A satellite antenna of 32 g stands on a bent 8 mm tube at the tail of a crop-spraying drone. I need the piece that holds the tube's horizontal end between two deck plates.

Take the tube axis as zero height. The lower plate's top face is 20 mm below it and the upper plate's underside 20 mm above. Both plates have a 4.5 mm hole on the piece's vertical axis. The tube must pass right through and be released, for turning or replacement, with the upper plate in place. The antenna stands 55 mm out from that axis and 100 mm up; a 3 g landing puts about 1 N on it. Expect rain and spray. Quantity is 400 a year.

With about 1 N on the antenna, strength settles nothing here; access does. A 16 mm round bar of 6061-T6, turned to 32 mm long, stands on the lower plate and ends 8 mm below the upper one.

An M4 thread, 10 mm deep in the bottom, takes a screw from under the lower plate. The 8.1 mm cross hole is centred 20 mm up, on the tube's axis, and leaves about 4 mm of metal on each side. A second M4 thread runs down from the top into that hole. It gives a set screw 8 mm of thread, and a key reaches the screw through the upper plate's hole. Loosening it frees the tube without taking the deck apart.

The bottom drill stops nearly 4 mm short of the cross hole. Both ends have 0.5 mm chamfers.

The part in CadQuery (millimetres):

```python
"""Mast foot. Z = 0 is its bottom face, on the lower plate; the tube's axis, the brief's zero height, lies at Z = 20 and runs along X."""

import cadquery as cq

PITCH = {3: 0.5, 4: 0.7, 5: 0.8}  # ISO metric coarse threads
LEAD_IN = 0.5
TUBE_PLAY = 0.1
PLATE_GAP = 40
MAST_D = 8
FOOT_D = 16
FOOT_H = 32
FOOT_THREAD_L = 10
FOOT_SEAT = MAST_D + TUBE_PLAY


def tapped(body, d, depth):
    """A blind thread that goes up from the bottom face; the tap drill runs three pitches further."""
    thread = cq.Workplane("XY").circle(d / 2).extrude(depth)
    drill = cq.Workplane("XY").circle((d - PITCH[d]) / 2).extrude(depth + 3 * PITCH[d])
    return body.cut(thread).cut(drill)


foot = cq.Workplane("XY").circle(FOOT_D / 2).extrude(FOOT_H)
foot = foot.edges("%CIRCLE").chamfer(LEAD_IN)
foot = tapped(foot, 4, FOOT_THREAD_L)
foot = foot.cut(
    cq.Workplane("XY", origin=(0, 0, FOOT_H))
    .circle(4 / 2)
    .extrude(-(FOOT_H - PLATE_GAP / 2))  # M4 for the set screw
)
foot = foot.cut(
    cq.Workplane("YZ", origin=(0, 0, PLATE_GAP / 2))
    .circle(FOOT_SEAT / 2)
    .extrude(FOOT_D, both=True)
)

result = foot
```
